Hold the servo that tips a basket on an underwater vehicle's deck.

- Datum: x forward from the output's axis, y outward from the face that the servo's ears rest on, z up from the deck.
- Servo: axis at z = 18. Its 40 x 20 case spans x = -30 to 10 and goes in from the basket's side. M3 screws at x = -34 and 14, 5 above and below the axis.
- Its lead leaves the rear end at y = 21 through a grommet 6 wide and 4.4 high. Tie the lead down at (-50, 18), 18 above the deck, with an M5 screw.
- Deck: 4 thick, a 5.5 hole at (7, 7), front edge at x = 42. It is cut away behind a line from (-8, 1) to (-43, 25).
- A clamp under the front edge pulls on an M5 screw at (48, 5).
- The basket turns beyond y = -11.
- 2 N m peak. Pool water. One a year.

The deck is missing under the servo's rear half, so the mount must hold from the front and carry the rest overhung. It is a frame 14 mm thick round the case, with a 4 mm foot that runs forward past the deck's edge to the clamp. A heat-set M5 insert takes a second screw from below. The two screws stand 41 mm apart, so 2 N m puts about 50 N on them.

The opening is 40.6 x 20.6. A slit 4.8 high through the rear wall lets the grommet pass as the servo slides in. Pockets at the back hold the four M3 nuts, so only the screws need a tool.

An arm 8 mm high carries a post out over the gap, with an M5 insert on top for the lead's screw. Sintered PA12 makes all this in one piece.

The model, in build123d:

```python
"""Servo mount. A frame round the servo, slit at the rear to pass its lead, a foot toward the deck's edge and a post to tie the lead to; z = 0 on the deck.
x and y are the vehicle's: the output's axis is at x = 263, the servo's ears rest on the face at y = -101, and outward is -y."""

import math
from build123d import *

CLEAR = {3: 3.4, 4: 4.5, 5: 5.5, 6: 6.6}
INSERT_D, INSERT_L = {3: 4, 5: 6.4, 6: 8}, {3: 5, 5: 7, 6: 10}
BASE_LOW, BASE_T = 55, 6
BASE_TOP = BASE_LOW + BASE_T
POST_L = 160
DECK_LOW, DECK_T = BASE_TOP + POST_L, 4
DECK_TOP = DECK_LOW + DECK_T
HINGE_X = 263
HINGE_Z = 243
SERVO_EAR = -101
SERVO_HOLES = [(x, z) for x in (-34, 14) for z in (-5, 5)]
SERVO_FRAME_T = 14
SERVO_SLOT = 4.8
SERVO_NUT = (5.7, 4)
EDGE_SCREW, MOUNT_FIX, CLEAT = (311, -106), (270, -108), (213, -119)
UP = (Align.CENTER, Align.CENTER, Align.MIN)
Y = Vector(0, 1, 0)
Z = Vector(0, 0, 1)


def outline(points, plane=Plane.XY):
    """A closed outline; a third number rounds that corner."""
    with BuildSketch(plane) as sketch:
        Polygon(*[p[:2] for p in points], align=None)
        for p in (p for p in points if len(p) > 2):
            fillet(sketch.vertices().sort_by_distance((p[0], p[1], 0))[0], p[2])
    return sketch.sketch


def slab(points, y0, y1, mode=Mode.ADD):
    """Extrudes a side view of (x, z) from y0 to y1."""
    extrude(outline(points, Plane.XZ.offset(-y0)), y1 - y0, dir=Y, mode=mode)


def plate(points, z0, z1, mode=Mode.ADD):
    extrude(outline(points, Plane.XY.offset(z0)), z1 - z0, dir=Z, mode=mode)


def block(x0, x1, y0, y1, z0, z1, mode=Mode.ADD):
    with Locations((min(x0, x1), min(y0, y1), min(z0, z1))):
        Box(abs(x1 - x0), abs(y1 - y0), abs(z1 - z0), align=Align.MIN, mode=mode)


def on(point, way=Z):
    """The place of a piece whose z axis points that way."""
    return Location(Plane(Vector(point), z_dir=Vector(way)))


def bore(point, way, d, depth, tip=False):
    """A hole from a point along a way; tip leaves a 118 degree drill's point."""
    with Locations(on(point, way)):
        Cylinder(d / 2, depth, align=UP, mode=Mode.SUBTRACT)
        if tip:
            with Locations((0, 0, depth)):
                Cone(d / 2, 0, 0.3 * d, align=UP, mode=Mode.SUBTRACT)


def insert_hole(point, way, d, depth=None):
    bore(point, way, INSERT_D[d], depth or INSERT_L[d] + 1.5)


axis, back, (flats, deep) = HINGE_Z - DECK_TOP, SERVO_EAR - SERVO_FRAME_T, SERVO_NUT
with BuildPart() as part:
    slab([(HINGE_X - 40, 0), (HINGE_X + 20, 0), (HINGE_X + 20, 32, 2), (HINGE_X - 40, 32, 2)], back, SERVO_EAR)
    plate([(HINGE_X + 15, -122), (EDGE_SCREW[0] + 7, -122, 8), (EDGE_SCREW[0] + 7, -96, 8), (HINGE_X + 19, -96)], 0, 4)
    block(CLEAT[0] - 8, CLEAT[0] + 7, CLEAT[1] - 7, CLEAT[1] + 8, 0, 18)
    block(CLEAT[0], HINGE_X - 36, CLEAT[1] - 7, CLEAT[1] + 8, 0, 8)
    block(HINGE_X - 30.3, HINGE_X + 10.3, back, SERVO_EAR, axis - 10.3, axis + 10.3, Mode.SUBTRACT)  # standard 40 x 20 servo
    block(HINGE_X - 40, HINGE_X, back, SERVO_EAR, axis - SERVO_SLOT / 2, axis + SERVO_SLOT / 2, Mode.SUBTRACT)
    for x, z in SERVO_HOLES:
        bore((HINGE_X + x, SERVO_EAR, axis + z), -Y, 3.2, SERVO_FRAME_T)
        out = math.copysign(flats / math.sqrt(3), x)  # the nut's pocket, open toward the servo
        pocket = [(-2 * out, -flats / 2), (out / 2, -flats / 2), (out, 0), (out / 2, flats / 2), (-2 * out, flats / 2)]
        slab([(HINGE_X + x + u, axis + z + v) for u, v in pocket], back, back + deep, Mode.SUBTRACT)
    bore((*EDGE_SCREW, 0), Z, CLEAR[5], 4)
    insert_hole((*MOUNT_FIX, 0), Z, 5, 8)
    insert_hole((*CLEAT, 18), -Z, 5, 10)

result = part.part
```
